- The part joins a fixed rotor arm to the frame of a spraying drone; 400 are needed a year.
- Datum: midway between two frame plates, x outward along the arm.
- The plates' inner faces are 50 mm apart, and both plates end at x = 21. Four M5 bolts pass through both at (±13, ±15.5). The bottom plate has 3.1 mm locating holes at (14.5, 6) and (-14.5, -6).
- The arm is a carbon tube, 40 mm outside and 37 mm inside. It rises 3.5 degrees from the plates.
- A 10 mm cable harness runs from the frame into the tube.
- Worst load: 132 N of lift at x = 700. The tube must not turn or pull out in years of use.
- Outdoors, with rain and crop chemicals.

With 132 N at 700 mm, the root passes 92 N m into the plates. Nearly everything about it is round, so I turn it from 6061-T6 bar. Two flats, the bolt holes and the pin holes are then milled 3.5 degrees off the axis, which gives the arm its rise without a wedge.

The block is 64 mm across and 38 mm long, enough to surround the four bolts. Between the bolt pairs it is turned down to 34 mm, which saves mass.

The tube sits 79 mm deep in a 40.2 mm bore, leaving 0.1 mm all round for glue. The socket is 46 mm outside. Even without help from the tube, 132 N x 0.668 m = 88 N m at its floor gives 22 MPa. A 50 mm ring strengthens the mouth.

One rivet hole on each side, at x = 70, backs the glue. There the rivets lie near the neutral axis of the lift's bending. A 22 mm bore, eased at its inner end, passes the harness.

The part in build123d (millimetres):

```python
"""End root."""

from build123d import *

def corners(x, y):
    return [(x, y), (-x, y), (-x, -y), (x, -y)]


DIHEDRAL = 3.5
LEAD_IN = 0.5
CLEAR = {3: 3.4, 4: 4.5, 5: 5.5}  # clearance holes
FRAME_GAP = 50
ROOT_D, ROOT_HALF, ROOT_WAIST_D, ROOT_WAIST_HALF, ROOT_BORE = 64, 19, 34, 7, 22
ROOT_BOLTS = corners(13, 15.5)
ROOT_PINS = [(14.5, 6), (-14.5, -6)]
PIN_D = 3
PIN_IN = 6
RIVET_HOLE = 4.1
SOCKET_RIVET_X = 70
SOCKET_D, SOCKET_END, SOCKET_BORE, SOCKET_FLOOR = 46, 111, 40.2, 32
SOCKET_RING_D, SOCKET_RING_L = 50, 7
UP = (Align.CENTER, Align.CENTER, Align.MIN)
DOWN = (Align.CENTER, Align.CENTER, Align.MAX)
CUT = Mode.SUBTRACT
ROOT_BLOCK = [(-ROOT_HALF, ROOT_D), (-ROOT_WAIST_HALF, ROOT_D), (-ROOT_WAIST_HALF, ROOT_WAIST_D), (ROOT_WAIST_HALF, ROOT_WAIST_D), (ROOT_WAIST_HALF, ROOT_D), (ROOT_HALF, ROOT_D)]
ROOT_MOUTH = [(-ROOT_HALF, ROOT_BORE + 4), (-ROOT_HALF + 2, ROOT_BORE)]  # eases the cable in
END_ROOT_OUTSIDE = [*ROOT_BLOCK, (ROOT_HALF, SOCKET_D), (SOCKET_END - SOCKET_RING_L - 5, SOCKET_D), (SOCKET_END - SOCKET_RING_L, SOCKET_RING_D),
                    (SOCKET_END - 1, SOCKET_RING_D), (SOCKET_END, SOCKET_RING_D - 2)]
END_ROOT_INSIDE = [*ROOT_MOUTH, (SOCKET_FLOOR, ROOT_BORE), (SOCKET_FLOOR, SOCKET_BORE), (SOCKET_END - LEAD_IN, SOCKET_BORE), (SOCKET_END, SOCKET_BORE + 2 * LEAD_IN)]


def turned(outside, inside=None, axis=Axis.Z):
    """The solid between two half sections, each of (along the axis, diameter); solid right through without the second."""
    inside = inside or [(outside[0][0], 0), (outside[-1][0], 0)]
    across = Vector(0, 0, 1) if abs(axis.direction.Z) < 0.9 else Vector(1, 0, 0)
    section = Plane(axis.position, x_dir=axis.direction, z_dir=axis.direction.cross(across))
    with BuildPart() as body:
        with BuildSketch(section):
            with BuildLine():
                Polyline(list(dict.fromkeys((a, d / 2) for a, d in [*outside, *reversed(inside)])), close=True)
            make_face()
        revolve(axis=axis)
    return body.part


def root(outside, inside):
    """A turned root with two flats for the plates, four bolt holes and two for pins, square to the frame."""
    with BuildPart() as body:
        add(turned(outside, inside, Axis.X))
        with Locations(Rot(0, DIHEDRAL, 0)):
            with Locations((0, 0, FRAME_GAP / 2)):
                Box(2 * ROOT_HALF + 8, ROOT_D, ROOT_D, align=UP, mode=CUT)
            with Locations((0, 0, -FRAME_GAP / 2)):
                Box(2 * ROOT_HALF + 8, ROOT_D, ROOT_D, align=DOWN, mode=CUT)
            with Locations(*ROOT_BOLTS):
                Cylinder(CLEAR[5] / 2, ROOT_D, mode=CUT)
            with Locations(*((*p, -FRAME_GAP / 2) for p in ROOT_PINS)):
                Cylinder(PIN_D / 2, PIN_IN + 1, align=UP, mode=CUT)
    return body.part


def rivet_holes(x):
    return turned([(-ROOT_D, RIVET_HOLE), (ROOT_D, RIVET_HOLE)], axis=Axis((x, 0, 0), (0, 1, 0)))


with BuildPart() as body:
    add(root(END_ROOT_OUTSIDE, END_ROOT_INSIDE))
    add(rivet_holes(SOCKET_RIVET_X), mode=CUT)

result = body.part
```
